This is the face on which a heavy robot carries its tools, and it joins them to the output of the last reducer. The output is a 120 mm disc with twelve M8 threads on a 100 mm circle, the first at 15°, and an 8 mm locating pin on the same circle at 30°; the reducer's fixed case stands 9 mm behind the disc's face, and the tool face, to ISO 9409-1-125-6-M10, may lie up to 20 mm ahead of it. The joint sees 1,900 N m of twist at peak with a 210 kg load, tools are changed often, an 8 mm gauge pin must find the flange's angle from its rim, and 400 are needed a year.

The standard fixes the tool side: 160 mm outside, an 80 mm centring bore, six M10 on a 125 mm circle and a 10 mm pin hole. What remains is how to sit on the reducer in little length.

The disc is 17 mm thick over the output, and its rim runs 3 mm further back round the 120 mm edge, which centres it and still leaves 6 mm to the fixed case. Twelve M8 heads sink into 9 mm counterbores, below the tool face. At about 29 kN each and a friction of 0.12 they hold 12 x 29 x 0.12 x 50 = 2,090 N m, just above the peak, and the reamed 8 mm pin hole gives the angle.

Threads used at every tool change want strong steel, so it is turned from 42CrMo4, drilled in a jig and blackened. The six M10 threads run right through, but 17 mm down each lies 2.5 mm over the output's edge. A longer screw stops there and leaves the tool loose, so tool screws may reach 16 mm into the flange at most. That is still 1.6 diameters of thread, and the model states the limit beside the threads. An 8 mm reamed hole in the rim, 20.7 mm off the middle, takes the gauge pin.

The model, in FreeCAD:

```python
"""Tool flange. The tool face is z = 0 and looks to +z; the face of the reducer's output lies at z = -17."""

import math
import FreeCAD as App
import Part
from FreeCAD import Vector

FLANGE_L = 230  # wrist centre to the tool flange
LEAD_IN = 0.5  # chamfer of turned edges and bored mouths
A6_SEAT_X = 172
TOOL_FLANGE_D, TOOL_CIRCLE, TOOL_PILOT_D = 160, 125, 80  # ISO 9409-1-125-6-M10
ZERO_STAGGER = 15
X, Y, Z = Vector(1, 0, 0), Vector(0, 1, 0), Vector(0, 0, 1)
CLEARANCE = {8: 9}
DRILL_POINT = 1 / math.tan(math.radians(59)) / 2  # length of a drill's point, in diameters


def polar(radius, angle):
    return radius * math.cos(math.radians(angle)), radius * math.sin(math.radians(angle))


def circle_of(d, count, start=None):
    """Evenly spaced spots that straddle the axes, unless the first one's angle is given."""
    return [polar(d / 2, (180 / count if start is None else start) + k * 360 / count) for k in range(count)]


def through_hole(spot, d, depth):
    """A hole from the tool face down."""
    return Part.makeCylinder(d / 2, depth + 1, Vector(*spot, -depth), Z)


def clear(spot, size, depth, sink):
    """A screw's clearance hole; sink: the counterbore's diameter and depth."""
    sink_d, sink_depth = sink
    head = Part.makeCylinder(sink_d / 2, sink_depth + 1, Vector(*spot, -sink_depth), Z)
    return through_hole(spot, CLEARANCE[size], depth).fuse(head).removeSplitter()


def blind_hole(start, way, d, depth):
    """A reamed hole from start along way, with the drill's point at its end."""
    drill = Part.makeCylinder(d / 2, depth, start, way)
    point = Part.makeCone(d / 2, 0, d * DRILL_POINT, start + way * depth, way)
    return drill.fuse(point)


def zero_hole(z, d, side=0):
    """A mastering hole, 8 H7, into the -y side of a round of diameter d; side: -1 or 1 staggers the hole that way."""
    out, across = polar(d / 2, side * ZERO_STAGGER)
    return blind_hole(Vector(across, -out - 2, z), Y, 8, 12)


A6_CARRIER_D, A6_OUT = 120, 41  # the reducer's output: diameter, and height over the case's flange
A6_CARRIER_SPOTS = circle_of(100, 12)
FLANGE_DOWEL_ANGLE = 30
FLANGE_DOWEL = polar(50, FLANGE_DOWEL_ANGLE)
FLANGE_T = FLANGE_L - A6_SEAT_X - A6_OUT
TOOL_BOLTS, TOOL_PIN = circle_of(TOOL_CIRCLE, 6, 0), (0, TOOL_CIRCLE / 2)


def make_tool_flange():
    low = -FLANGE_T - 3
    piece = Part.makeCylinder(TOOL_FLANGE_D / 2, -low, Vector(0, 0, low))
    piece = piece.cut(Part.makeCylinder(TOOL_PILOT_D / 2, -low + 2, Vector(0, 0, low - 1)))
    piece = piece.cut(Part.makeCylinder(A6_CARRIER_D / 2, 4, Vector(0, 0, low - 1)))

    # All turned edges are broken, but not the inside corner of the output's seat.
    edges = [
        e for e in piece.Edges
        if isinstance(e.Curve, Part.Circle)
        and not (abs(e.Curve.Radius - A6_CARRIER_D / 2) < 1e-3 and abs(e.Curve.Center.z + FLANGE_T) < 1e-3)
    ]
    piece = piece.makeChamfer(LEAD_IN, edges)

    holes = [clear(spot, 8, FLANGE_T, (14, 9)) for spot in A6_CARRIER_SPOTS]
    # Tool screws may reach 16 into the flange at most: 17 down they meet the output's edge, and would leave the tool loose.
    holes += [through_hole(spot, 10, FLANGE_T + 4) for spot in TOOL_BOLTS]
    holes.append(blind_hole(Vector(*TOOL_PIN, 0), -Z, 10, 10))
    holes.append(through_hole(FLANGE_DOWEL, 8, FLANGE_T))
    holes.append(zero_hole(-10, TOOL_FLANGE_D, 1))
    for hole in holes:
        piece = piece.cut(hole)
    return piece


result = make_tool_flange()
Part.show(result)
```
